A robot's forearm needs a hollow shaft that carries drive from a belt pulley at its rear to a reducer at its front, with other shafts running through it.

Datum: the rear face of the rear bearing; forward is positive.

- Rear bearing 45 × 75 × 16 mm, from 0 to 16.
- The pulley has a 45 mm bore behind the bearing, back to −43.8, and a 5 mm key centred at −14. The belt's middle is at −53.
- The reducer has a splined hole, module 1, 38 teeth, from 598 to 619. It supports the front end.
- Inside, shafts of up to 29.6 mm turn at other speeds.
- At 100, a 38 mm shaft crosses with its axis 45 mm away.
- 22.5 N·m peak, reversing, up to 3,000 rpm; the belt pulls sideways with 610 N.
- The reducer must slide off forward.
- 1,500 a year.

Room decides the section. Inside it must clear 29.6 mm, and outside it must stay under 52 mm where the other shaft crosses. Drawn C45 tube of 48.3 × 32.3 mm fits both, with 1.35 mm to spare inside and 1.85 outside, so only the ends need turning.

At the rear, a ground 45 mm seat takes bearing and pulley, and the tube's own diameter makes the bearing's shoulder at 16. The keyseat is milled 3 mm deep. The belt's 610 N acts 61 mm from the bearing's middle and bends the seat with about 6 MPa.

At the front the tube is turned to 40 mm and hobbed with 20 mm of spline, so the reducer slides off. The hob's run-out groove is 35.3 mm across and leaves a 1.5 mm wall, the thinnest place; at peak torque it sees 9 MPa. Over 600 mm between supports the tube would whirl near 20,000 rpm, far above its speed.

CAD program (CadQuery, mm):

```python
"""A4 shaft; z runs forward, and the brief's datum, the rear face of the rear bearing, lies at z = -100."""

import math
import cadquery as cq

SNUG = 0.01
LEAD = 0.5
KEY_W = 5
KEY_L = 14
KEY_SEAT = 3
B6009_BORE = 45
B6009_WIDTH = 16
MODULE = 1
TEETH = 38
BACKLASH = 0.06
SPLINE_L = 20
BELT_ROOM_FRONT = -100
A4_SOCKET = 498


def polar(r, angle):
    return r * math.cos(math.radians(angle)), r * math.sin(math.radians(angle))


def half_tooth(r):
    """Half the angle of a 20 degree involute tooth at radius r."""
    pitch_r, pressure = MODULE * TEETH / 2, math.radians(20)
    at = math.acos(min(pitch_r * math.cos(pressure) / r, 1))
    return math.degrees((math.pi * MODULE / 2 - BACKLASH) / (2 * pitch_r) + math.tan(pressure) - pressure - math.tan(at) + at)


A4_END = A4_SOCKET + SPLINE_L
A4_TUBE = (48.3, 32.3)
RUN_OUT = 18
A4_START = -134
A4_KEY = -114

SEAT_R = (B6009_BORE + SNUG) / 2
SHOULDER = BELT_ROOM_FRONT + B6009_WIDTH
TIP_R = MODULE * (TEETH + 2) / 2
# the run-out groove beside the spline
NECK_R = round(MODULE * (TEETH - 2.5) - 0.2, 1) / 2

# (radius, height) corners
A4_SHAFT = [
    (A4_TUBE[1] / 2, A4_START),
    (SEAT_R - LEAD, A4_START),
    (SEAT_R, A4_START + LEAD),
    (SEAT_R, SHOULDER),
    (A4_TUBE[0] / 2, SHOULDER),
    (A4_TUBE[0] / 2, A4_SOCKET - RUN_OUT),
    (NECK_R, A4_SOCKET - RUN_OUT),
    (NECK_R, A4_SOCKET),
    (TIP_R, A4_SOCKET),
    (TIP_R, A4_END - LEAD),
    (TIP_R - LEAD, A4_END),
    (A4_TUBE[1] / 2, A4_END),
]


def tooth_gaps(z0, z1):
    """The ring around a spline with a tooth on +x, to be cut from the shaft."""
    pitch_r = MODULE * TEETH / 2
    root, tip = pitch_r - 1.25 * MODULE, pitch_r + 1.2 * MODULE
    foot = pitch_r * math.cos(math.radians(20))
    at_foot, at_pitch, at_tip = (half_tooth(r) for r in (foot, pitch_r, tip))

    gaps = (
        cq.Workplane("XY", origin=(0, 0, z0))
        .circle(TIP_R + MODULE)
        .moveTo(*polar(root, -at_foot))
    )
    for k in range(TEETH):
        middle = k * 360 / TEETH
        if k:
            gaps = gaps.lineTo(*polar(root, middle - at_foot))
        gaps = (
            gaps.lineTo(*polar(foot, middle - at_foot))
            .threePointArc(polar(pitch_r, middle - at_pitch), polar(tip, middle - at_tip))
            .lineTo(*polar(tip, middle + at_tip))
            .threePointArc(polar(pitch_r, middle + at_pitch), polar(foot, middle + at_foot))
            .lineTo(*polar(root, middle + at_foot))
        )
    return gaps.close().extrude(z1 - z0)


def make_a4_shaft():
    shaft = cq.Workplane("XZ").polyline(A4_SHAFT).close().revolve(360, (0, 0), (0, 1))
    keyseat = (
        cq.Workplane("YZ", origin=(B6009_BORE / 2 - KEY_SEAT, 0, A4_KEY))
        .slot2D(KEY_L, KEY_W, 90)
        .extrude(2 * KEY_SEAT)
    )
    return shaft.cut(keyseat).cut(tooth_gaps(A4_SOCKET, A4_END))


result = make_a4_shaft()
```
